The stop button of a laboratory robot sits in a round metal housing that lies loose on the bench. Its underside is open and needs a closure that can be taken off for wiring.

The housing is 76 mm across, with a wall 6 mm thick. Its lower rim has four M2 threads, 4.5 mm deep, on a 70 mm circle. The closure should end flush with the housing's side. The unit stands on it, and must not rock when someone strikes the button. We need 150 a year.

It stands on the bench, so nothing may project below. The lid is a flat disc of 76 mm, and its four M2 screws are countersunk from underneath.

The countersink sets the thickness. It is 1.04 mm deep, so a 2.28 mm sheet keeps 1.2 mm of straight hole under each head. An M2 x 6 screw then enters the housing by 3.7 mm, short of the 4.5 mm that is tapped. A blow on the button goes down the housing's wall and through the disc's rim into the bench, so the disc hardly bends.

5052-H32 sheet is laser-cut to the outline; the holes are drilled and countersunk in a jig.

The model, in FreeCAD:

```python
"""Puck lid."""

import math
import FreeCAD as App
import Part
from FreeCAD import Vector

PUCK_R = 38
PUCK_LID_T = 2.28
PUCK_SCREW_R = 35
CLEAR = {1.6: 1.8, 2: 2.4, 2.5: 2.9, 3: 3.4, 4: 4.5, 5: 5.5, 6: 6.6}
SUNK_HEAD = {1.6: (3, 0.9), 2: (4.48, 1.3), 3: (6.72, 2), 4: (8.96, 2.5), 5: (11.2, 3)}


def polar(r, angle, z=0):
    return Vector(r * math.cos(math.radians(angle)), r * math.sin(math.radians(angle)), z)


def ring(r, count, first=0):
    return [polar(r, first + 360 * k / count) for k in range(count)]


def drilled(shape, places, d, deep):
    return shape.cut([Part.makeCylinder(d / 2, deep, p) for p in places])


def countersunk(shape, places, d, through):
    """Screw holes going up from the places, with the heads at the bottom."""
    shape = drilled(shape, places, CLEAR[d], through)
    head = SUNK_HEAD[d][0]
    return shape.cut([Part.makeCone(head / 2, CLEAR[d] / 2, (head - CLEAR[d]) / 2, p) for p in places])


lid = Part.makeCylinder(PUCK_R, PUCK_LID_T)
lid = countersunk(lid, ring(PUCK_SCREW_R, 4, 45), 2, 3)

result = lid
Part.show(result)
```
